Two ceramic heating tiles are fed through their silvered faces, from a plate on each side. Design that plate; 40,000 are needed a year.

- Tiles: 19 × 30 × 2.1 mm, side by side, centres 11.3 mm either side of the middle, 30 mm along the air.
- Room inside the heat sink's core: 49 mm across and 38 mm along the air. Once pressed it is 6.3 mm high, for the tiles, both plates and the film on each side.
- Current: 1.1 A running, about 5 A at switch-on.
- Heat: 125 W passes through the plate to the sink, with the plate near 205 °C.
- A 0.5 mm² nickel-plated conductor must be joined to it, and leaves along the air. It must not hold the plate off the tiles or the sink.
- The outside is wrapped in film 0.1 mm thick, under a clamp load of 500 N.

The plate carries current and heat at once, and both favour aluminium. Through 2 mm of 6061-T6 over the tiles' 1,140 mm², 125 W drops only about 1.3 K.

The conductor needs a place below the face. A groove 1.1 mm wide and 1.1 mm deep takes it, pinched and welded, and 0.9 mm of metal remains behind. The groove lies 22.4 mm from the middle, so its edge is about 1 mm outside the tile, and the tile keeps its full contact.

The groove runs along the air, as the lead does, so the whole plate has one section. It is extruded and sawn to 38 mm, with no milling. At 48.2 mm wide it clears the core. Two plates of 2 mm, the tile's 2.1 mm and 0.2 mm of film fill its height of 6.3 mm.

The film decides the edges. The section's corners are rounded to 0.4 mm, and the sawn pieces are tumbled so that no burr cuts through under the clamp.

The part in FreeCAD (millimetres):

```python
"""Contact plate. The nickel-plated conductor lies below the face, pinched and welded in the groove."""

import FreeCAD as App
import Part
from FreeCAD import Vector

STACK_W = 48.2
STACK_L = 38
PLATE_T, GROOVE_X, GROOVE = 2, 22.4, 1.1
FILM_R = 0.4

plate = Part.makeBox(STACK_W, PLATE_T, STACK_L, Vector(-STACK_W / 2, 0, 0))
plate = plate.makeFillet(FILM_R, [e for e in plate.Edges if abs(e.CenterOfMass.z - STACK_L / 2) < 0.001])

# Round-bottomed groove, open at the y = 0 face
r = GROOVE / 2
left, right = GROOVE_X - r, GROOVE_X + r
sides = Part.makePolygon([
    Vector(left, r, 0),
    Vector(left, -GROOVE, 0),
    Vector(right, -GROOVE, 0),
    Vector(right, r, 0),
])
bottom = Part.Arc(Vector(right, r, 0), Vector(GROOVE_X, GROOVE, 0), Vector(left, r, 0)).toShape()
groove = Part.Face(Part.Wire(sides.Edges + [bottom])).extrude(Vector(0, 0, STACK_L))

result = plate.cut(groove)
Part.show(result)
```
